Design the carrier on which a survey boat's battery is shifted to trim the boat. The pack weighs 6.1 kg, has a base 140 × 140 mm with 4 mm bottom edges, and is lowered in blind through a hatch.

Measure from the carrier's middle, x across and y along. It lies on two rails, 12 wide and 200 long, at x ±85. Each has M5 threads at y ±20. The pack must move 50 mm each way along y, stop there, and lock anywhere between. A strap 25 × 1.5 mm passes round pack and carrier at y 0. Plastic guides will be bonded on at x 70.5 to 78.5 on both sides, y 20 to 56 and -20 to -56; they centre the pack sideways only.

Bilge air is damp and salty. We build 120 a year.

The carrier has to guide, stop and lock with the four screws that the rails offer. Two slots at x ±85 do all three. They are 5.8 wide and 139.2 between end centres, so an M5 screw at y 20 meets the end after 50 mm.

I cut it from 2 mm 5052-H32 sheet by laser and bend it: the alloy takes a tight bend and resists salt, and no tool is needed. It is left bare.

The guides leave y open, so a lip 100 wide rises at each end, bent by 60°. It flares about 6 mm beyond the pack, which slides down it into place. Reliefs of 2.5 mm free the bends' ends.

Two slots of 31 × 4 pass the strap. A 100 × 100 window saves weight. Beside it the pack bends two strips 17.5 wide: 1.5 N m / 23 mm³ = 64 MPa even without the lips' help, against a yield near 190.

The part in OpenSCAD (millimetres):

```openscad
// Battery tray.

$fn = 96;

SIDES = [-1, 1];

RAIL_X = 85;
BATTERY = [140, 140, 175];
BATTERY_TRAVEL = 50;
TRAY_T = 2;
TRAY_W = 190;
TRAY_L = 158;
TRAY_LIP = 14;
TRAY_SCREW_Y = 20;
TRAY_PLAY = 0.8;
TRAY_LIP_Y = 67.5;
TRAY_LIP_W = 100;
TRAY_LIP_BEND = 60;
TRAY_RELIEF = 2.5;
STRAP_W = 25;
STRAP_T = 1.5;

BEND_STEP = 5;  // degrees per facet of the bend

// Where each bend starts, with x along its flat
module tray_lips() {
    for (side = SIDES)
        rotate(90 * side) translate([TRAY_LIP_Y, 0]) children();
}

module rounded_rectangle(width, length, r) {
    offset(r) square([width - 2 * r, length - 2 * r], center = true);
}

// A slot along y, with its length between the centres of its ends
module slot(length, width) {
    hull()
        for (side = SIDES)
            translate([0, side * length / 2]) circle(d = width);
}

module tray_base() {
    difference() {
        rounded_rectangle(TRAY_W, TRAY_L, 4);
        tray_lips()
            translate([-TRAY_RELIEF, -TRAY_LIP_W / 2 - TRAY_RELIEF])
                square([TRAY_L, TRAY_LIP_W + 2 * TRAY_RELIEF]);
        for (side = SIDES) {
            // the slots' ends stop the slide
            translate([side * RAIL_X, 0])
                slot(2 * (BATTERY_TRAVEL + TRAY_SCREW_Y) - TRAY_PLAY, 5 + TRAY_PLAY);
            translate([side * (BATTERY[0] / 2 + STRAP_T / 2), 0])
                slot(STRAP_W + 6 - 4, 4);
        }
        rounded_rectangle(100, 100, 12);
    }
}

// A point at radius r and angle a of the bend, then a length along the tangent
function bend_point(r, a, length = 0) = [
    r * sin(a) + length * cos(a),
    2 * TRAY_T - r * cos(a) + length * sin(a)
];

// A bend with a radius of one thickness, and its leg.
// The flat before the bend runs between the reliefs and into the base.
module tray_lip() {
    rotate([90, 0, 0])
        linear_extrude(TRAY_LIP_W, center = true)
            polygon([
                [-2 * TRAY_RELIEF, 0],
                for (a = [0 : BEND_STEP : TRAY_LIP_BEND]) bend_point(2 * TRAY_T, a),
                bend_point(2 * TRAY_T, TRAY_LIP_BEND, TRAY_LIP),
                bend_point(TRAY_T, TRAY_LIP_BEND, TRAY_LIP),
                for (a = [TRAY_LIP_BEND : -BEND_STEP : 0]) bend_point(TRAY_T, a),
                [-2 * TRAY_RELIEF, TRAY_T]
            ]);
}

union() {
    linear_extrude(TRAY_T) tray_base();
    tray_lips() tray_lip();
}
```
